- Keeps the fixed bearings of a shuttle's ball screw in their block, at the end that faces the moving slider.
- Datum: screw axis; the aluminium block's face at y 0.
- Bearings: a pair, 28 mm outside. The outer ring stands 0.3 mm proud of the face; the inner ring, 17.1 mm outside, turns, and so does the 16 mm screw that passes through.
- Thrust: 1,000 N peak, toward the retainer or away from it.
- Rubber buffers, 15 mm thick and 25 mm long, stand on the same face, 30 mm to either side of the axis and 8 mm above it. The retainer with its screws must stay well below their tips.
- Two in each machine, 120 a year.

A flat plate does the job, so it is laser-cut from 4 mm mild steel and needs no machining.

The 24 mm bore overlaps the outer ring by 2 mm all round and clears the turning inner ring by more than 3 mm. Since the ring stands proud, the plate presses on the ring and not on the block, so the pair can't shift in its seat.

Four M4 screws at ±16 mm lie outside the ring and share the thrust, 250 N each. They go in with thread lock and only 0.5 N m: at a friction factor of 0.2 that is 0.5 / (0.2 × 0.004) = 625 N each, 2,500 N in all, 2.5 times the thrust. Beside the bore, two screws then bend a section of 20 x 4 mm with 1,250 N on a lever of about 7.7 mm: 9,625 N mm / 53.3 mm³ = 181 MPa, under the steel's 235 MPa. The usual 2 to 3 N m for an M4 would bend the plate for good, down onto the block. The plate is 44 mm square: half of that, 22 mm, ends 0.5 mm short of the buffers, whose near edges are at 22.5 mm. With button heads the whole stands about 6.5 mm off the block, far below the buffers' 25 mm.

CAD program (CadQuery, mm):

```python
"""Bearing retainer. y = 0 is its face on the bearing's outer ring, so the block's face is y = 0.3; the screw's axis lies at x = 0, z = 35."""

import cadquery as cq

CLEAR = {3: 3.4, 4: 4.5, 5: 5.5, 6: 6.6, 8: 9, 10: 11}
SCREW_Z = 35
RETAINER_PLATE = (44, 4, 16)


def make_bearing_retainer():
    side, t, half_pitch = RETAINER_PLATE
    return (
        cq.Workplane("XZ", origin=(0, 0, SCREW_Z))
        .rect(side, side)
        .extrude(t)
        .edges("|Y")
        .fillet(4)
        .faces("<Y")
        .workplane(origin=(0, 0, SCREW_Z))
        .hole(24)
        .rarray(2 * half_pitch, 2 * half_pitch, 2, 2)
        .hole(CLEAR[4])
    )


result = make_bearing_retainer()
```
